Design the furry outside of a robot mouse for cats, 300,000 a year, to be clawed, bitten and dragged over floors. It fits a rigid body 63 mm long, 35.2 mm wide and 22.8 mm high above the floor, whose 1 mm thick rim lies at z 3.5; a belly plate at z 2.5 closes against that rim and can trap an edge. With y from the nose tip of the finished mouse, 1 mm ahead of the body, it lets through two 4.56 mm eyes at (±6.3, 10.6, 13.3), an ear tab of 9.6 × 2.1 mm at y 18.9 to 21, and a turning tail sleeve of 3.4 mm that rises at 50° from (0, 58, 5.8). The body's rim is cut away for 4.4 mm under the tail, and for 2.7 mm at (±6.2, 4.9), where the knots of the whiskers lie.

An edge that a claw can lift is the first thing to fail, so the cover has no free edge at the rim. Its hem turns in under the body's rim, about 1.2 mm wide at the flanks, and the belly plate clamps it there. The rest is glued down. The clamp alone would leave the hem free at the three gaps in the rim: 4.4 mm under the tail and 2.7 mm on each side of the nose. There it is glued to the belly plate, with a drop of glue put on the plate at each gap just before the body is closed. To open the body again, these three spots must first be cut loose.

The cover is one panel of plush, 1 mm thick with its pile flat. It is stretched over a form and then pierced, which saves cutting and sewing several panels. The form also gives it tufts up to 0.3 mm high and the look of two sewn darts on each flank, and rounds the flanks in by 0.9 mm toward the hem.

The eye holes are 4.6 mm, so the fur closes round the eyes. The ear slit is 11.2 × 2.7 mm. The tail hole is 4.2 mm, which leaves 0.4 mm all round the turning sleeve. The pile lies flat around the eyes and ears so that it does not hide them.

The model, in build123d:

```python
"""Fur cover. One panel of plush. Its hem is turned in under the shell's rim, where the chassis clamps it. At the rim's three gaps it is glued to the chassis."""

import functools
import math
from bisect import bisect
from build123d import *

WALL = 1.0
PLAY = 0.1  # between mouldings that sit together
LENGTH = 65
BELLY = 1.5  # floor clearance
RIM = BELLY + WALL  # the top of the chassis plate
FUR = 1.0  # plush with its pile laid flat
SHELL_RIM = RIM + FUR  # the hem is clamped between the two
SHELL_OUT = FUR + 0.02  # depths under the fur's surface; the rest is glue
SHELL_IN = SHELL_OUT + WALL
HEM_TUCK, HEM_ROUND = 0.9, 2.2  # how far the flank rounds in to the hem, and over what height
HEM_IN = SHELL_IN + PLAY  # the hem's edge
ROWS = [  # y, half width, height of the back, fullness of the section
    (1, 3.6, 6.3, 2.0), (3, 6.4, 9.4, 2.0), (6, 8.8, 12.2, 2.0), (10.5, 11.5, 15.5, 2.0), (15.5, 13.8, 18.1, 2.1),
    (20, 15.2, 19.5, 2.2), (24, 16.1, 21.2, 2.2), (28, 16.8, 22.7, 2.2), (32, 17.3, 23.4, 2.2), (41.5, 18.6, 23.8, 2.25),
    (48, 17.6, 22.9, 2.25), (54, 15.2, 20.7, 2.25), (58.5, 12.2, 17.8, 2.2), (62.5, 7.5, 12.6, 2.1), (64.3, 3.9, 7.6, 2.0)]
DARTS = [(30, 32.5), (39, 42)]  # y of each flank seam at the rim and at its upper end
DART_RISE, DART_ROLL, DART_HALF = 60, 0.3, 1.4  # degrees up the flank, height of the rolls beside it, half their distance
NAP_H, NAP_L, NAP_STEP = 0.3, 5, 2  # tufts of the pile: height, length, degrees from one to the next
EYE_D = 4.6
EYE_Y, EYE_ANGLE = 10.6, 57  # degrees up the section
NOSE_Y = (1.4, 6.2)
EAR_AT = (0, 19.7, 21.9)
EAR_TAB_Y = (18.9, 21)
EAR_SEAT = 15.3
EAR_SLIT = (11.2, 2.7)  # in the fur
PRESSED = [(EYE_Y, EYE_ANGLE - 4, EYE_ANGLE + 4, 1.6), (EAR_AT[1], 66, 90, 1.3), (sum(NOSE_Y) / 2, 85, 90, 1.5)]
AXLE_Y = 48
WHEEL_D = 14
MODULE = 0.3
AXLE_PINION, IDLER_GEAR, TAIL_GEAR = (11, 0.3, 2.04), (22, -0.3, 3.51), (12, 0.3, 2.19)
IDLER_ANGLES = (-4, -10)  # axle to idler, idler to tail pinion
AXLE_Z = WHEEL_D / 2
TAIL_RISE = 50  # so steep that the bent tail sweeps a wide cone: under the upturned mouse, and clear of the floor when it is upright
COLLAR = (2.3, 2.95)
SADDLE = (COLLAR[1] + PLAY, 4.3)
SLEEVE = (SADDLE[1] + PLAY, 6.6)
TAIL_HOLE = 4.2
TAIL_BEND = 7.3
BASE = (Align.CENTER, Align.CENTER, Align.MIN)


def polar(r, degrees):
    return Vector(r, 0).rotate(Axis.Z, degrees)


def stage(driver, follower, degrees):
    """From one gear's centre to the next."""
    return polar(MODULE * (driver[0] + follower[0]) / 2, degrees)


IDLER = stage(AXLE_PINION, IDLER_GEAR, IDLER_ANGLES[0])
APEX = IDLER + stage(IDLER_GEAR, TAIL_GEAR, IDLER_ANGLES[1])
TAIL_WAY = Vector(0, 1, 0).rotate(Axis.X, TAIL_RISE)
TAIL_SHAFT = Location(Plane((0, AXLE_Y + APEX.X, AXLE_Z + APEX.Y), x_dir=(1, 0, 0), z_dir=TAIL_WAY))


def rod(at, d, z0, z1, mode=Mode.ADD):
    """A plain round seat or pin along z."""
    with Locations((*tuple(at)[:2], min(z0, z1))):
        Cylinder(d / 2, abs(z1 - z0), align=BASE, mode=mode)


def between(table, y):
    k = min(max(bisect([p[0] for p in table], y), 1), len(table) - 1)
    (y0, a), (y1, b) = table[k - 1], table[k]
    return a + (b - a) * (y - y0) / (y1 - y0)


@functools.cache
def contour(column, depth):
    """The plan (column 1) or the line of the back (column 2), so deep under the fur's surface."""
    points = [(0, 0), *((row[0], row[column] - BELLY * (column - 1)) for row in ROWS), (LENGTH, 0)]
    line = Edge.make_spline(points, tangents=[(0, 1), (0, -1)], scale=False)
    places = [(line @ (k / 400), line % (k / 400)) for k in range(401)]
    return [(p.X + depth * t.Y, p.Y - depth * t.X) for p, t in places]


def skin(y, angle, depth=0):
    """The point of the section at y that lies so many degrees up from the left rim."""
    half, high = (between(contour(column, depth), y) for column in (1, 2))
    n = between([(0, 2), *((row[0], row[3]) for row in ROWS), (LENGTH, 2)], y)
    way = polar(1, angle)
    way /= (abs(way.X) ** n + abs(way.Y) ** n) ** (1 / n)
    return Vector(half * way.X, y, BELLY + high * way.Y)


def outward(y, angle):
    return (skin(y + 0.2, angle) - skin(y - 0.2, angle)).cross(skin(y, angle + 1) - skin(y, angle - 1)).normalized()


def stations(depth, count):
    return [LENGTH / 2 - (LENGTH / 2 - depth) * math.cos(math.radians(2 + 176 * k / (count - 1))) for k in range(count)]


def lofted(rows, floor):
    """The solid under rows of points, each an arch from the left rim to the right, cut off at floor."""
    sections = []
    for points in rows:
        rise = Vector(0, 0, (points[1] - points[0]).length)
        arch = Edge.make_spline(points, [rise, -rise], parameters=list(range(len(points))), scale=False)
        sections.append(Wire([arch, Edge.make_line(points[-1], points[0])]))
    return (Solid.make_loft(sections) & Solid.make_box(LENGTH, 2 * LENGTH, LENGTH, Plane((-LENGTH / 2, -LENGTH / 2, floor)))).solid()


@functools.cache
def dome(depth, floor=RIM):
    """All of the body that lies deeper than depth."""
    return lofted([[skin(y, angle, depth) for angle in range(0, 181, 15)] for y in stations(depth, 36)], floor)


def pile(y, angle):
    """How far the plush stands up: tufts that lie rearward, and a roll on each side of a dart."""
    up, lock = min(angle, 180 - angle), round(angle / NAP_STEP)
    tuft = 0.5 + 0.5 * math.sin(2 * math.pi * y / (NAP_L + lock % 3) + 2.4 * lock * lock)
    height = NAP_H * tuft * min(y / 14, (LENGTH - y) / 8, 1) ** 0.7
    for low, high in DARTS:
        off = (y - low - (high - low) * (up / DART_RISE) ** 2) / DART_HALF
        strength = max(1 - (up / DART_RISE) ** 4, 0)
        height += strength * (DART_ROLL * off ** 2 * math.exp(1 - off ** 2) - height * math.exp(-off ** 2))
    pressed = min(max(math.hypot(y - at_y, max(low - up, up - high, 0) / 4) / 1.5 - reach, 0) for at_y, low, high, reach in PRESSED)
    return height * min(up / 4, pressed, 1)


@functools.cache
def plush(depth, floor=RIM, tuck=0):
    """The body with its nap and darts. Its flanks round in to the hem by tuck."""
    rows = []
    for y in stations(depth, 96):
        centre, half = Vector(0, y, BELLY), skin(y, 0, depth).X
        places = [(skin(y, angle, depth), pile(y, angle)) for angle in range(0, 181, NAP_STEP)]
        points = [p + (p - centre).normalized() * height for p, height in places]
        rows.append([p - Vector(p.X / max(half, 14) * tuck * (max(RIM + HEM_ROUND - p.Z, 0) / HEM_ROUND) ** 2, 0, 0) for p in points])
    return lofted(rows, floor)


def plan(depth, z):
    """The body's outline in plan, so deep under the fur's surface."""
    side = [(skin(y, 0, depth).X, y, z) for y in stations(depth, 20)[1:-1]]
    return Face(Wire([Edge.make_spline([(0, depth, z), *side, (0, LENGTH - depth, z), *((-x, y, z) for x, y, z in side[::-1])], periodic=True)]))


def eye_seat(side):
    """On the shell's outside, with z along the eye's axis."""
    angle = EYE_ANGLE if side > 0 else 180 - EYE_ANGLE
    return Location(Plane(skin(EYE_Y, angle) - outward(EYE_Y, angle) * SHELL_OUT, z_dir=outward(EYE_Y, angle)))


EYES = [eye_seat(side) for side in (1, -1)]

with BuildPart() as fur:
    add(plush(0, tuck=HEM_TUCK))
    add(dome(FUR, SHELL_RIM), mode=Mode.SUBTRACT)
    extrude(plan(HEM_IN, BELLY), SHELL_RIM - BELLY, dir=(0, 0, 1), mode=Mode.SUBTRACT)
    with Locations(*EYES):
        Cylinder(EYE_D / 2, 3 * FUR, mode=Mode.SUBTRACT)
    with BuildSketch(Plane.XY.offset(EAR_SEAT)):
        with Locations((0, sum(EAR_TAB_Y) / 2)):
            SlotOverall(*EAR_SLIT)
    extrude(amount=EAR_AT[2] - EAR_SEAT, mode=Mode.SUBTRACT)
    with Locations(TAIL_SHAFT):
        rod((0, 0), TAIL_HOLE, SLEEVE[0], 2 * TAIL_BEND, Mode.SUBTRACT)

result = fur.part
```
